On an ankle trainer, a calf support can be unlocked and swung by hand about the ankle. It should then stay where it is left, yet follow the patient's leg without jerks.

- Two of these parts work together, one on each side, between a fixed flange and the turning support.
- The fixed flange is 90 mm across, with six flush countersunk screws in its face.
- The turning face is flat and lies 2 mm from the flange.
- A bush collar of 70 mm diameter fills the middle of the gap.
- The support weighs about 2.3 kg, with its centre up to 0.2 m from the axis.
- Dry, indoors, with no adjustment in service. 400 a year.

Holding 2.3 kg at 0.2 m takes 4.5 N m, so each side must give 2.25 N m. With friction of about 0.3 at a mean radius of 40 mm, that means 188 N of pressing force, or 0.08 MPa over the ring.

Hard wool felt can give this by being squeezed, without a spring or an adjuster, and it starts to slide smoothly. I make it 2.5 mm thick for the 2 mm gap, so it is compressed by a fifth and can lose some thickness before it lets go.

The ring is 71 mm inside, clear of the bush collar, and 90 mm outside, to use the whole flange. It is cut flat from sheet and bonded to the flange, over the screw heads, so that it rubs only on the turning face. Felt varies from batch to batch, so the holding torque is still to be tested.

The model, in CadQuery:

```python
"""Friction washer. Felt, squeezed from 2.5 to 2 between the fixed flange and the turning support: the support stays where it is left when it is unlocked."""

import cadquery as cq

FELT = (71, 90, 2.5)

washer = cq.Workplane("XY").circle(FELT[1] / 2).circle(FELT[0] / 2).extrude(FELT[2])

result = washer
```
